A mower's cutting head floats up and down, and its lowest position is set by a rounded bar across the machine behind it. Please design the arm that reaches from the head to that bar. We need 600 a year.

Datum: the flat top of the head and its vertical axis.
- The bar touches the arm from below, 31 mm above the datum. The contact moves from 208 mm behind the axis at the lowest cut to 185 mm at the highest.
- Two M4 screw positions are available 24 mm behind the axis, 24 mm to each side.
- A cable gland 17 mm across stands on the axis.
- The head's top reaches 40 mm ahead of and behind the axis, and 45 mm to each side.

Allow 65 N upward from the bar when the head drops off a bump. At rest a spring carries most of the head's weight, and the bar only about 4 N. The arm must not sag noticeably, since it sets the height of cut.

The bar pushes up 184 mm behind the screws, so the arm tries to prise itself off the head. I let its foot run forward past the gland, to 12 mm ahead of the axis. Tipping about that toe, the screws share 65 × 220/36 = 397 N, about 200 N each, which M4 takes easily. A 20 mm fork clears the gland.

The arm is 4.76 mm 5052 aluminium, laser-cut and folded twice into a step, which brings its flat underside to the bar's level. It ends 215 mm behind the axis, 7 mm past the farthest contact.

Bending is greatest at the screw row: 65 × 184 = 12,000 N·mm on 55 mm of net width gives 58 MPa. From the step backward the load falls off, so the width tapers from 64 to 30 mm.

With the taper, the step and the foot all counted, the arm gives about 0.09 mm per newton at the farthest contact. At rest that is 0.09 × 4 = 0.4 mm, too little to notice in the cut. The 65 N of a bump bend it by 6 mm, but only for a moment.

The part in CadQuery (millimetres):

```python
"""Long stop arm. The origin is on the head's axis in the blades' plane, 91.04 below the head's flat top; x points ahead, z up.

The head hangs on links from the frame; the bar is the front edge of a stop plate, which turns with a shaft.
"""

import math
import cadquery as cq

THIN, THICK, HEAVY, PLATE = 1.9, 3.04, 4.76, 6.35
BEND_R = {THIN: 2, THICK: 4, HEAVY: 6, PLATE: 10}
CLEAR = {3: 3.4, 4: 4.5, 5: 5.5, 6: 6.6, 8: 9, 12: 12.5}
CASE_TOP = 88
YOKE_PCD = 68
YOKE_TOP, ARM_Z, ARM_STEP, ARM_FOOT, ARM_W, ARM_PAST, ARM_TOE, ARM_FORK = CASE_TOP + THICK, 122, 46, 64, 30, 7, 12, 20
LINK_L = 110
LINK_LEVEL = 88
CUT_LOW = 22
FRONT_X = 490
BRACKET_DEEP = 18
SHAFT_X = 110
SHAFT_Z = 166
SHAFT_D = 19.05
STOP_REACH, BEAD_R, STOP_DROP = 70, 5, SHAFT_D / 2 + THICK / 2


def point(place, x=0, y=0, z=0):
    return (place * cq.Location((x, y, z))).toTuple()[0]


def ring(pcd, count, start=0):
    return [(pcd / 2 * math.cos(math.radians(start + 360 * k / count)), pcd / 2 * math.sin(math.radians(start + 360 * k / count))) for k in range(count)]


def link_angle(cut):
    """How far the links hang below level at a cutting height."""
    return math.degrees(math.asin((LINK_LEVEL - cut) / LINK_L))


def link_run(cut):
    return LINK_L * math.cos(math.radians(link_angle(cut)))


def shaft_angle(cut):
    """How far the stop plate is turned up for a cutting height."""
    return math.degrees(math.asin((cut + ARM_Z - BEAD_R - SHAFT_Z) / math.hypot(STOP_REACH, STOP_DROP)) + math.atan2(STOP_DROP, STOP_REACH))


def shaft_place(cut):
    return cq.Location((SHAFT_X, 0, SHAFT_Z)) * cq.Location((0, 0, 0), (0, 1, 0), -shaft_angle(cut))


YOKE_HOLES = ring(YOKE_PCD, 4, 45)
member_x = FRONT_X

end = point(shaft_place(CUT_LOW), STOP_REACH, 0, -STOP_DROP)[0] - ARM_PAST - (member_x - BRACKET_DEEP - link_run(CUT_LOW))
end, neck = round(end), -ARM_STEP - 12
back = -ARM_STEP - HEAVY

arm = (
    cq.Workplane("XZ")
    .polyline([
        (end, ARM_Z), (back, ARM_Z), (back, YOKE_TOP), (ARM_TOE, YOKE_TOP),
        (ARM_TOE, YOKE_TOP + HEAVY), (-ARM_STEP, YOKE_TOP + HEAVY), (-ARM_STEP, ARM_Z + HEAVY), (end, ARM_Z + HEAVY),
    ])
    .close()
    .extrude(ARM_FOOT / 2, both=True)
)
for x, z, radius in (
    (back, ARM_Z, BEND_R[HEAVY]),
    (-ARM_STEP, ARM_Z + HEAVY, BEND_R[HEAVY] + HEAVY),
    (-ARM_STEP, YOKE_TOP + HEAVY, BEND_R[HEAVY]),
    (back, YOKE_TOP, BEND_R[HEAVY] + HEAVY),
):
    arm = arm.edges(cq.selectors.NearestToPointSelector((x, 0, z))).fillet(radius)

# round the gland
arm = arm.cut(
    cq.Workplane("XY", origin=(ARM_TOE, 0, YOKE_TOP))
    .slot2D(2 * ARM_TOE + ARM_FORK, ARM_FORK)
    .extrude(HEAVY)
)
for side in (-1, 1):
    arm = arm.cut(
        cq.Workplane("XY")
        .polyline([(neck, side * ARM_FOOT / 2), (end, side * ARM_W / 2), (end, side * ARM_FOOT / 2)])
        .close()
        .extrude(2 * ARM_Z)
    )
arm = arm.cut(cq.Workplane("XY").pushPoints(YOKE_HOLES[1:3]).circle(CLEAR[4] / 2).extrude(2 * ARM_Z))

result = arm
```
